Two lifting levers of a forging manipulator must turn exactly alike. One link on each side of the machine joins them; six links a year.

- Pins: 200 mm, 2,800 mm apart, both parallel and level. Each pin is held in two plates with 170 mm between them.
- Each eye receives a hardened bush, 240.08 mm outside and 168 mm long, pressed in.
- Motion: the levers turn 54° while the link stays level.
- Load: 2.5 MN of push along the link with the rated ingot.
- Room: the levers' hubs come within 270 mm of the line between the pins.
- It works above hot steel and is greased through the pins.

A link in compression first has to be safe against buckling. I flame-cut it in one piece from 160 mm S355, which leaves 5 mm each side between the lever plates. The waist is 200 mm high, so the push gives 2.5 MN / 32,000 mm² = 78 MPa. Sideways, its weaker direction, it would buckle at π² × 210,000 × 68.3 × 10⁶ / 2,800² = 18 MN, seven times the load.

The eyes have a radius of 180 mm round a 240 mm bore. That leaves 60 mm of wall to hold the pressed bush, and stays well inside the 270 mm that the hubs allow.

Both bores are ground to size at 2,800 mm apart. If the two links of a machine differed in length, one would carry most of the load. A welded link of tube and eyes would be lighter, but puts two loaded welds into the path for little saving at six a year.

The model, in CadQuery:

```python
"""Coupler."""

import cadquery as cq

FRONT_PIVOT, REAR_PIVOT = cq.Vector(2600, 3630), cq.Vector(5400, 3630)
AXLE_BUSH_D = 240
LINK_T = 160
PIVOT_SPAN = REAR_PIVOT.x - FRONT_PIVOT.x
length = PIVOT_SPAN
eye_r = 180
waist = 200
bore = AXLE_BUSH_D
t = LINK_T

eyes = [(0, 0), (length, 0)]

result = (
    cq.Workplane("XY")
    .box(length, waist, t, centered=(False, True, True))
    .union(cq.Workplane("XY").pushPoints(eyes).circle(eye_r).extrude(t / 2, both=True))
    .cut(cq.Workplane("XY").pushPoints(eyes).circle(bore / 2).extrude(t, both=True))
)
```
